The owner of a robotic mower turns this knob through 160 degrees, with nine click stops, both ends included, to set the cutting height. Heights are from the deck, radii from the knob's axis. A stem, 9 mm round with flats 7 mm apart, reaches from 10.5 to 16.3 mm and has a 2.3 mm pilot hole in its end for a 2.9 x 9.5 mm screw, whose head is 5.5 mm across and 2.4 mm high; below the flats a cone widens to 10 mm. Round the stem a seal's mouth, 14.1 mm across, ends at 9 mm and must be covered. Two sprung 5 mm balls, 6 to 12 N each, stand opposite each other at radius 30, from 10.5 to 12.1 mm. A stop on the deck, at radius 21.5, is 2.4 mm thick, 9.5 mm high and spans 111 degrees. At the middle setting the stem's flats face left and right, the tile points ahead, the balls stand ahead of and behind the axis, and the stop's middle is behind it. The cutter's weight turns the stem back with 0.2 N m. A step in the deck stands 40 mm behind the axis, and a clear lid 25 mm above the deck. A coloured tile, 11.7 x 28.8 x 2 mm, must lie in the top. Yearly need: 30,000.

The knob must hold 0.2 N m by its clicks and still turn by hand. A ring under the roof, at 30 mm radius, has 18 notches 20 degrees apart, so both balls drop in together. With 48 degree flanks they hold at least 2 x 6 x 1.11 x 30 = 400 N mm, or 0.4 N m.

The step at 40 mm limits the size: 76 mm across leaves 2 mm, and gives the hand the most grip, helped by 18 flutes. The top is 23 mm above the deck, under the lid.

It is a hollow ASA moulding with 2.2 mm walls, since sun comes through the lid. A 16 mm hub covers the seal's mouth and takes the stem's flats with 0.15 mm play; its lower end opens in a cone to clear that of the stem. A curved lug of about 90 degrees hangs beside the hub and meets the deck's stop at both ends, as 111 + 90 leaves about 160. The pocket for the tile is 12 x 30 x 2 mm, with a pad below it to keep the roof thick, and the screw's head lies under it.

CAD program (FreeCAD, mm):

```python
"""Height knob, about its own axis at the middle setting. z is the height above the ground, with the deck at 211; -y points ahead."""

import math
import FreeCAD as App
import Part
from FreeCAD import Vector

SMALL_CLEAR = 3.4
DRAFT = 1.5
ROOT_R = 0.8
LEAD_IN = 18  # degrees, on the edges that an O-ring is pushed over, ISO 3601-2
TRAY_Z = 211
CLICKS = 9
STEM_D, STEM_END_D, STEM_FLATS, STEM_TOP = 10, 9, 7, 227.3  # the O-ring drops over the slimmer end and its flats, and a cone leads it on to the stem
KNOB_D, KNOB_Z, KNOB_TOP, KNOB_T, KNOB_SEAT, POINTER, POINTER_Y = 76, 212.5, 234, 2.2, 220, (12, 30, 2), -7
KNOB_STOP_R = 21.5
KNOB_LUG = 90
PLUNGERS = 2
PLUNGER_R = 30
PLUNGER_Z = 221.5
PLUNGER_BALL = 5
PLUNGER_STROKE = 1.6
PLUNGER_SET = 0.3
NOTCH_ANGLE = 48

ORIGIN, AXIS = Vector(0, 0, 0), Vector(0, 0, 1)


def rounded(corners):
    """A flat face through corners (x, y, radius)."""
    ends = []
    for k, (x, y, r) in enumerate(corners):
        p = Vector(x, y, 0)
        a, b = ((Vector(*corners[(k + way) % len(corners)][:2], 0) - p).normalize() for way in (-1, 1))
        half = a.getAngle(b) / 2
        middle = p + (a + b).normalize() * (r / math.sin(half) - r)
        ends.append((p + a * (r / math.tan(half)), middle, p + b * (r / math.tan(half))))
    edges = []
    for k, (start, middle, end) in enumerate(ends):
        edges.append(Part.makeLine(ends[k - 1][2], start))
        if corners[k][2]:
            edges.append(Part.Arc(start, middle, end).toShape())
    return Part.Face(Part.Wire(edges))


def slope(degrees):
    return math.tan(math.radians(degrees))


def oblong(w, d, r, y, z):
    """A rounded rectangle at height z."""
    face = rounded([(a * w / 2, y + b * d / 2, r) for a, b in ((1, -1), (1, 1), (-1, 1), (-1, -1))])
    return face.translated(Vector(0, 0, z))


def turned(points):
    """A solid of revolution about the z axis, through points (radius, z) or (radius, z, corner radius)."""
    face = rounded([(*p, 0)[:3] for p in points])
    return face.rotated(ORIGIN, Vector(1, 0, 0), 90).revolve(ORIGIN, AXIS, 360)


def peg(d, z0, z1, x=0, draft=0.0):
    """A round boss or hole, d across at z0, that widens by its draft toward z1."""
    base, way, height = Vector(x, 0, z0), Vector(0, 0, 1 if z1 > z0 else -1), abs(z1 - z0)
    if draft:
        return Part.makeCone(d / 2, d / 2 + height * slope(draft), height, base, way)
    return Part.makeCylinder(d / 2, height, base, way)


def arc_rib(radius, thick, middle, angle, z0, z1, draft=0.55):
    """A curved rib about the z axis, thick at its root z0."""
    inset = abs(z1 - z0) * slope(draft)
    inner, outer = radius - thick / 2, radius + thick / 2
    hoop = turned([(inner, z0), (outer, z0), (outer - inset, z1), (inner + inset, z1)])
    # the sector between the two drafted ends
    far, sections = 2 * radius, []
    for z, tip in ((z0, 0), (z1, inset / math.sin(math.radians(angle / 2)))):
        side = (far - tip) * slope(angle / 2)
        sections.append(Part.makePolygon([Vector(tip, 0, z), Vector(far, -side, z), Vector(far, side, z), Vector(tip, 0, z)]))
    sector = Part.makeLoft(sections, True, True)
    return hoop.common(sector.rotated(ORIGIN, AXIS, middle))


def polar(shape, count, start=0):
    """Copies of a shape, evenly spaced about the z axis."""
    return [shape.rotated(ORIGIN, AXIS, start + k * 360 / count) for k in range(count)]


STEM_NECK = KNOB_SEAT + (STEM_D - STEM_END_D) / 2 / slope(LEAD_IN)


def knob_body(depth=0.0):
    r, top = KNOB_D / 2 - depth, KNOB_TOP - depth
    return turned([(0, KNOB_Z), (r, KNOB_Z), (r - 0.5, top - 3.5 + 0.3 * depth, 1), (r - 6 + 0.8 * depth, top, 2), (0, top)])


def stem_end(play, z0, z1):
    """The two flats by which the knob turns the stem."""
    w = STEM_FLATS + play
    return peg(STEM_END_D + play, z0, z1).common(Part.makeBox(w, 20, z1 - z0, Vector(-w / 2, -10, z0)))


roof, ring, r = KNOB_TOP - KNOB_T, PLUNGER_Z + PLUNGER_SET, PLUNGER_BALL / 2
apex = PLUNGER_Z + PLUNGER_STROKE - PLUNGER_SET - r + r / math.cos(math.radians(NOTCH_ANGLE))
half = (apex - ring + 0.1) / slope(NOTCH_ANGLE)

# shell with its finger grips
knob = knob_body()
knob = knob.cut(polar(peg(5, KNOB_Z, KNOB_TOP, KNOB_D / 2 + 1.6, draft=1.5), 18)).removeSplitter()
knob = knob.cut(knob_body(KNOB_T)).removeSplitter()

# plunger ring, stem boss and stop rib
knob = knob.fuse(turned([(PLUNGER_R - 1.4, ring), (PLUNGER_R + 1.4, ring), (PLUNGER_R + 1.6, roof + 1), (PLUNGER_R - 1.6, roof + 1)])).removeSplitter()
knob = knob.fuse([
    peg(16, KNOB_SEAT, roof + 1, draft=1),
    arc_rib(KNOB_STOP_R, 1.9, -90, KNOB_LUG + 0.3, roof + 1, TRAY_Z + 4),
]).removeSplitter().Solids[0]

# their roots under the roof; the ring's outer root lies a little lower, on the rounded corner
roots = [e for e in knob.Edges if roof - 0.2 < e.CenterOfMass.z < roof + 0.1]
knob = knob.makeFillet(ROOT_R, roots)

# pad that backs the pointer recess
w, d, inset = POINTER[0] + 4, POINTER[1] + 4, 2.8 * slope(DRAFT)
pad = Part.makeLoft([
    oblong(w, d, 3, POINTER_Y, roof + 1).OuterWire,
    oblong(w - 2 * inset, d - 2 * inset, 3 - inset, POINTER_Y, roof - 1.8).OuterWire,
], True, True)
knob = knob.fuse(pad).removeSplitter()

# stem socket, screw hole and pointer recess
for tool in (
    stem_end(0.15, STEM_NECK, STEM_TOP),
    peg(STEM_END_D + 0.15, STEM_NECK + 0.3, KNOB_SEAT, draft=LEAD_IN),
    peg(SMALL_CLEAR, KNOB_SEAT, 240),
    peg(7, STEM_TOP + KNOB_T, 240),
    oblong(*POINTER[:2], 1.5, POINTER_Y, KNOB_TOP - POINTER[2]).extrude(Vector(0, 0, 240 - KNOB_TOP + POINTER[2])),
):
    knob = knob.cut(tool)
knob = knob.removeSplitter()

# click notches
x = PLUNGER_R - 2
corners = [Vector(x, -half, ring - 0.1), Vector(x, half, ring - 0.1), Vector(x, 0, apex)]
notch = Part.Face(Part.makePolygon(corners + corners[:1])).extrude(Vector(4, 0, 0))
knob = knob.cut(polar(notch, PLUNGERS * CLICKS, 90)).removeSplitter()

result = knob
Part.show(result)
```
